Between a turret reducer and the column of a robot arm goes an adapter, since the column would cover the reducer's screws. The reducer's output face, taken as zero, is 62 mm across and has a 31 mm pilot bore 2 mm deep and eight M4 threads on a 46 mm circle, every 45 degrees; the column's foot has a 75 mm recess over the adapter, six M5 screws on a 63 mm circle at 0, 45, 135, 180, 225 and 315 degrees, and 4 mm dowels at 90 and 270. A cable tube of 18 mm with a 30 mm head, 4 mm thick, hangs in the middle, flush with the top. Tilt reaches 130 N m, the peak of the arm's shoulder drive, and twist 92 N m; the height may be 12 mm, and 60 are made a year.

Two bolt circles must fit into a small disc, one reached before the column goes on and one after. The disc is 74.95 mm across, to fit the column's recess, and 9 mm high.

All eight M4 holes are used, with the heads in counterbores 4.5 mm deep. At 5 kN each, for which the screws are of class 12.9, and friction of 0.15, they hold 8 x 5 x 23 x 0.15 = 138 N m against 92.

Only 2 mm of metal is left between a counterbore and the M5 thread beside it. That, and threads in a 9 mm disc, call for 7075 instead of a softer alloy. Tilt toward the dowels falls on four of the M5 screws: 130 / (4 x 0.0223) = 1,460 N each.

A 30.97 mm pilot, 1.7 mm long, centres the flange in the reducer. A 30 mm recess takes the tube's head. The flange is turned in two chuckings; the dowel holes are reamed together with the column.

The part in CadQuery (millimetres):

```python
"""Column flange; z is the height above the ground, and the reducer's output face lies at 218."""

import math
import cadquery as cq

REDUCER_Z = 199
OUTPUT_Z = REDUCER_Z + 19
FLANGE_TOP = REDUCER_Z + 28
SKIRT_BORE = 75
CLEAR = {2: 2.4, 2.5: 2.9, 3: 3.4, 4: 4.5, 5: 5.5, 6: 6.6, 8: 9}
HEAD = {2: 3.8, 2.5: 4.5, 3: 5.5, 4: 7, 5: 8.5, 6: 10, 8: 13}


def sin(a):
    return math.sin(math.radians(a))


def cos(a):
    return math.cos(math.radians(a))


def ring_of(d, count, start=0):
    return [(d / 2 * cos(start + 360 * k / count), d / 2 * sin(start + 360 * k / count)) for k in range(count)]


OUTPUT_HOLES = ring_of(46, 8)
FOOT_SCREWS, FOOT_DOWELS = [p for p in ring_of(63, 8) if abs(p[0]) > 1], ring_of(63, 2, 90)

spigot_r = 30.97 / 2
rim_r = (SKIRT_BORE - 0.05) / 2

flange = (
    cq.Workplane("XZ")
    .polyline([
        (27 / 2, OUTPUT_Z - 1.7),
        (spigot_r - 0.4, OUTPUT_Z - 1.7),
        (spigot_r, OUTPUT_Z - 1.7 + 0.4),
        (spigot_r, OUTPUT_Z),
        (rim_r, OUTPUT_Z),
        (rim_r, FLANGE_TOP - 0.8),
        (rim_r - 0.8, FLANGE_TOP),
        (30 / 2 + 0.4, FLANGE_TOP),
        (30 / 2, FLANGE_TOP - 0.4),
        (30 / 2, FLANGE_TOP - 4),
        (27 / 2, FLANGE_TOP - 4),
    ])
    .close()
    .revolve(360, (0, 0, 0), (0, 1, 0))
)

flange = (
    flange.faces(">Z").workplane(origin=(0, 0, FLANGE_TOP))
    .pushPoints(OUTPUT_HOLES).cboreHole(CLEAR[4], HEAD[4] + 1, 4.5)
    .faces(">Z").workplane(origin=(0, 0, FLANGE_TOP))
    .pushPoints(FOOT_SCREWS).hole(5)
    .faces(">Z").workplane(origin=(0, 0, FLANGE_TOP))
    .pushPoints(FOOT_DOWELS).hole(4)
)

result = flange
```
